A robot arm turns at up to 45°/s round a standing shaft, and this ring passes the thrust of the lower bearing, taken as 15 kN, down to the foot. It surrounds a ground journal of 65.02; its upper face meets the inner ring of a tapered roller bearing, and its lower face meets the foot's 100 boss, nominally 12 mm below. A dust seal with an 80 lip, 8 wide, turns round it directly under the bearing, and the ring's true length must suit each actuator, so that the hub inside lies midway between its caps. Yearly need: twenty.

The true length is only known once an actuator is together, so this has to be a plain ring that can be faced to fit. I turn it from C45, 13 long, and face it at assembly until the hub is centred and the bearings run without play. Facing only shortens it, so a ring of the nominal 12 would have nothing to spare, and be too short for any actuator that needs more than that. A length of 13 leaves 1 to face off at the nominal size; the faced end then gets its 0.5 chamfers again.

The outside is 80, so the seal's lip runs straight on it. The bore is 65.1, which slides over the ground journal without a press, because the ring may go on and off several times.

Strength is no concern. Inside its 0.5 chamfers each end face has 1,470 mm², so 15 kN gives 10 MPa. The chamfers also lead the ring into the seal's lip.

The model, in FreeCAD:

```python
"""Swing spacer."""

import FreeCAD as App
import Part
from FreeCAD import Vector

LEAD_IN = 0.5
RUN = 0.1
RING_LONG = 12
FACING = 1  # what the ring is turned longer than its nominal length, to be faced off at assembly

outside = 80  # outside of the encoder's rotor and of the spacer
inside = 65
width = RING_LONG + FACING

ring = Part.makeCylinder(outside / 2, width).cut(Part.makeCylinder((inside + RUN) / 2, width))
ring = ring.makeChamfer(LEAD_IN, [e for e in ring.Edges if isinstance(e.Curve, Part.Circle)])

result = ring
Part.show(result)
```
